A drone's landing leg is swung by a screw and nut inside a printed case. Two identical side plates per leg must keep the forces between pivot, nut and screw out of the plastic. Make 600 a year.

Datum: leg pivot; x outward, y up, mm.
- Pivot pin: 4 mm, at (0,0), turning.
- Nut trunnion: 5 mm, slides at x = -12 from y -8.4 to 8.4.
- Bar under the screw's foot: 12 wide, 3 high, centred at x = -12, top at y = -15; its ends rest in the plates.
- Case seat: entered from below, x -21.1 to 6.1, top y 14, 3.4 across including a glue line. The case's lower outer corner slopes from (-2,-20.5) to (8,-8), and nothing may show below y -20.5.
- Worst landing, each plate: pivot 292 N up and 175 N outward; trunnion 175 N inward; bar 250 N down.

The pivot pulls up while the bar pushes down, so the forces close on themselves if one sheet holds both. That is the whole idea of this plate: the case then carries only what is left over.

I cut it from 3 mm 7075 by laser, which leaves 0.4 mm in the seat for glue and sliding in. The pivot hole is drilled afterwards, because a turning pin needs a truer bore than the laser gives. Its pressure is 340 N / (4 x 3 mm) = 28 MPa.

The trunnion's slot is 5.2 mm wide. The bar's window has 0.1 mm of play at each end, and the bar sits on its lower edge. The 2.5 mm strip below is the weakest place: taken as a simple beam over 12.2 mm, 250 N gives about 120 MPa, far under the alloy's yield. The lower outer corner is cut back to stay inside the case.

The model, in FreeCAD:

```python
"""Retract cheek, one of a leg's two side plates. The origin is the leg pivot; x points outward, y up."""

import math
import FreeCAD as App
import Part
from FreeCAD import Vector

RUNNING = 0.03
SWING = 70
CRANK = 12
NUT_Z = CRANK * math.tan(math.radians(SWING / 2))
TRUNNION_D = 5
LEAD_FOOT_Z = -15
CHEEK_T, CHEEK_SIDE = 3, [(-21, -20.5), (-4.5, -20.5), (5.5, -7), (6, 14), (-21, 14)]  # two metal cheeks in each case tie the pivot, the nut's guides and the screw's foot together
THRUST_PAD, CHEEK_PLAY = (12, 3), 0.1  # a bar from cheek to cheek takes the 500 N of a 3 g landing from the screw's foot, at about 165 MPa
PIVOT_PIN = (4, 28)


def slot(x, half, r, height):
    """An upright slot about (x, 0), with its end centres at y = -half and y = half."""
    a, b = Vector(x + r, -half, 0), Vector(x + r, half, 0)
    c, d = Vector(x - r, half, 0), Vector(x - r, -half, 0)
    edges = [
        Part.LineSegment(a, b).toShape(),
        Part.Arc(b, Vector(x, half + r, 0), c).toShape(),
        Part.LineSegment(c, d).toShape(),
        Part.Arc(d, Vector(x, -half - r, 0), a).toShape(),
    ]
    return Part.Face(Part.Wire(edges)).extrude(Vector(0, 0, height))


width, thick = THRUST_PAD
points = [Vector(x, y, 0) for x, y in CHEEK_SIDE]
cheek = Part.Face(Part.makePolygon(points + points[:1])).extrude(Vector(0, 0, CHEEK_T))
corners = [e for e in cheek.Edges if e.BoundBox.ZLength > CHEEK_T / 2]
cheek = cheek.makeFillet(1.5, corners)

cheek = cheek.cut(slot(-CRANK, NUT_Z, TRUNNION_D / 2 + CHEEK_PLAY, CHEEK_T))
pad_corner = Vector(-CRANK - width / 2 - CHEEK_PLAY, LEAD_FOOT_Z - thick, 0)
cheek = cheek.cut(Part.makeBox(width + 2 * CHEEK_PLAY, thick + 2 * CHEEK_PLAY, CHEEK_T, pad_corner))
cheek = cheek.cut(Part.makeCylinder((PIVOT_PIN[0] + RUNNING) / 2, CHEEK_T))

result = cheek
Part.show(result)
```
